Housing for two drone batteries, hung under the hub. Datum: hub centre, nose +y, heights down from the hub plate's underside, mm.
- Hub plate: M4 threads at (±93, ±27) and (±93, ±80), reached only from below.
- The legs are bolted under the hub plate at (±122, ±16) and (±158, ±16).
- Beyond y = ±90 the hull's floor hangs 2 mm below the hub plate's underside.
- Batteries: 98 wide, 88 high, 208 long, 2.5 kg, on centres x = ±52. They slide in from the tail on rails screwed at y = -88, -8 and 72, and end at y = -120.
- A bulkhead 204 wide, with the batteries' sockets, is riveted across the nose end at y = 94.
- An M6 lock plunger on each side acts at y = -110, 19.5 down.
- The cargo cage hangs from four M4 posts at (±93, -56) and (±93, 14), whose tops are 104.5 down.
- A camera arm is riveted underneath at (±20, -12) and (±20, 82).
- Loads: 74 N down or 62 N sideways from each battery, 88 N down from the cargo, plus the cage's own weight at 3 g, 100 N on a socket, 50 N down on the camera at y = 250. Batteries and cargo pull down hardest as the parachute opens, at 3 g; a landing gives 2.5 g.
- 100 a year.

The batteries need a floor, two walls and an open tail, which is a U of sheet. It is 5052, 1.2 mm thick, since that alloy bends at a radius of one thickness. The bay is 209 mm wide and leaves 2.3 mm beside each battery.

Lips of 19 mm turn inward at the top and take the eight hub screws. Holes of 8 mm in the floor let a driver through to them, and matching holes in the lips reach the posts' screws.

An open U would sway, so tabs on the walls and an upturned sill at the nose take the bulkhead's rivets. The tail's sill turns down, clear of the batteries' way in. A lug on each wall reaches behind the floor's end for the plunger. Windows in walls and floor save mass.

The lips are the weak spot: each screw pulls 9 mm from the bend, and in a hard landing the ones at y = ±27 take most. The landing speed has to be limited. The parachute's pull can't be, but the lips bear it: at 3 g batteries, cargo, cage and bay pull with about 300 N. If only four of the eight screws took it, each would bend its lip with 75 N x 9 mm = 675 N mm, or 113 MPa in a strip 25 mm wide, and 5052-H32 yields at 160 MPa or more.

CAD program (CadQuery, mm):

```python
"""Battery bay. z = 0 is its underside, 104.5 below the hub plate's, and z points up; HUB_Z and BAY_Z are heights above the ground."""

import math

import cadquery as cq

CLEAR = {3: 3.4, 4: 4.5, 6: 6.6}  # clearance holes
CLINCH_HOLE = {3: 4.2, 4: 5.4, 6: 8.7}
RIVET_HOLE = 3.1
SHEET, PLATE = 1.2, 2
HUB_Z = 480
BAY_Z, BAY_W, BAY_Y, BAY_LIP, BAY_LIP_Y = 373.5, 209, (-104, 92), 19, 88
BAY_SCREW_X, BAY_SCREW_Y = 93, (-80, -27, 27, 80)  # the inner ones take the load to the legs on landing
BAY_H = HUB_Z - PLATE - BAY_Z
BAY_TAB, BAY_TAB_Z, SILL_H, SILL_W = 18, (6, 100), 14, (196, 168)  # the walls' front tabs; the floor's sills at tail and nose
TAB_RIVET_X, TAB_RIVET_Z, SILL_RIVET_X, SILL_RIVET_Z = 94, (12, 30, 48), (22, 66), 9
BAY_LUG_Y, BAY_LUG_Z, PLUNGER_AT = -120, (74, 97), (-110, 85)
BAY_WINDOW, BAY_WINDOW_Y, BAY_WINDOW_Z = (36, 50), (-62, 0, 56), 50
BAY_FLOOR_WINDOW, BAY_FLOOR_WINDOW_Y, ACCESS_D = (72, 62), (-59, 36), 8
BATTERY_X = 52
T_SCREW_Y = (-88, -8, 72)
BOOM_RIVETS = (20, (-12, 82))
CAGE_POST_Y = (-56, 14)
BOTH = (-1, 1)


def middle(span):
    return (span[0] + span[1]) / 2


def length(span):
    return span[1] - span[0]


def pair(x, y):
    return [(-x, y), (x, y)]


BAY_SCREWS, CAGE_POSTS = ([p for y in rows for p in pair(BAY_SCREW_X, y)] for rows in (BAY_SCREW_Y, CAGE_POST_Y))
T_SCREWS = [p for y in T_SCREW_Y for p in pair(BATTERY_X, y)]
BOOM_HOLES = [p for y in BOOM_RIVETS[1] for p in pair(BOOM_RIVETS[0], y)]
BULKHEAD_Y = BAY_Y[1] + 2 * SHEET
BULKHEAD_RIVETS = [p for z in TAB_RIVET_Z for p in pair(TAB_RIVET_X, z)] + [p for x in SILL_RIVET_X for p in pair(x, SILL_RIVET_Z)]
BULKHEAD = cq.Plane((0, BULKHEAD_Y, 0), (-1, 0, 0), (0, 1, 0))  # in the bay


def flange(origin, out, up, leg, wide):
    """A flange, bent at a radius of one thickness from the sheet's far face at origin; leg is its outer height."""
    c = math.sqrt(0.5)
    return (
        cq.Workplane(cq.Plane(origin, out, cq.Vector(*out).cross(cq.Vector(*up))))
        .workplane(offset=-wide / 2)
        .moveTo(0, 0)
        .threePointArc((2 * SHEET * c, 2 * SHEET * (1 - c)), (2 * SHEET, 2 * SHEET))
        .lineTo(2 * SHEET, leg)
        .lineTo(SHEET, leg)
        .lineTo(SHEET, 2 * SHEET)
        .threePointArc((SHEET * c, SHEET * (2 - c)), (0, SHEET))
        .close()
        .extrude(wide)
    )


def bay_wall_cutouts():
    """Seen from the side: y across, height up."""
    side = cq.Workplane("YZ", origin=(-BAY_W, 0, 0))
    windows = (
        side.pushPoints([(y, BAY_WINDOW_Z) for y in BAY_WINDOW_Y])
        .rect(*BAY_WINDOW)
        .extrude(2 * BAY_W)
        .edges("|X")
        .fillet(8)
    )
    plunger = (
        cq.Workplane("YZ", origin=(-BAY_W, 0, 0))
        .pushPoints([PLUNGER_AT])
        .circle(CLINCH_HOLE[6] / 2)
        .extrude(2 * BAY_W)
    )
    return windows, plunger


def bay_lug(s):
    return (
        cq.Workplane("YZ", origin=(s * (BAY_W - SHEET) / 2 - SHEET / 2, 0, 0))
        .moveTo(BAY_Y[0], middle(BAY_LUG_Z))
        .rect(2 * (BAY_Y[0] - BAY_LUG_Y), length(BAY_LUG_Z))
        .extrude(SHEET)
        .edges("|X")
        .fillet(6)
    )


def bay_floor():
    floor = (
        cq.Workplane("XY")
        .moveTo(0, middle(BAY_Y))
        .rect(BAY_W - 4 * SHEET, length(BAY_Y))
        .extrude(SHEET)
    )
    windows = (
        cq.Workplane("XY")
        .pushPoints([(0, y) for y in BAY_FLOOR_WINDOW_Y])
        .rect(*BAY_FLOOR_WINDOW)
        .extrude(SHEET)
        .edges("|Z")
        .fillet(10)
    )
    floor = floor.cut(windows)
    for holes, d in ((CAGE_POSTS, CLEAR[4]), (T_SCREWS, CLEAR[3]), (BOOM_HOLES, RIVET_HOLE), (BAY_SCREWS, ACCESS_D)):
        floor = floor.cut(cq.Workplane("XY").pushPoints(holes).circle(d / 2).extrude(SHEET))
    return floor


bay = bay_floor()
for s in BOTH:
    bay = (
        bay.union(flange((s * (BAY_W / 2 - 2 * SHEET), middle(BAY_Y), 0), (s, 0, 0), (0, 0, 1), BAY_H - 2 * SHEET, length(BAY_Y)))
        .union(flange((s * BAY_W / 2, 0, BAY_H - 2 * SHEET), (0, 0, 1), (-s, 0, 0), BAY_LIP, 2 * BAY_LIP_Y))
        .union(bay_lug(s))
        .union(flange((s * BAY_W / 2, BAY_Y[1], middle(BAY_TAB_Z)), (0, 1, 0), (-s, 0, 0), BAY_TAB, length(BAY_TAB_Z)))
    )
for s, y, wide in zip(BOTH, BAY_Y, SILL_W):  # down at the tail, up at the nose
    bay = bay.union(flange((0, y, SHEET * (s < 0)), (0, s, 0), (0, 0, s), SILL_H, wide))
for cutout in bay_wall_cutouts():
    bay = bay.cut(cutout)
bay = bay.cut(cq.Workplane(BULKHEAD).pushPoints(BULKHEAD_RIVETS).circle(RIVET_HOLE / 2).extrude(-2 * SHEET))
for holes, d in ((BAY_SCREWS, CLEAR[4]), (CAGE_POSTS, ACCESS_D)):
    bay = bay.cut(cq.Workplane("XY", origin=(0, 0, BAY_H)).pushPoints(holes).circle(d / 2).extrude(-2 * SHEET))

result = bay
```
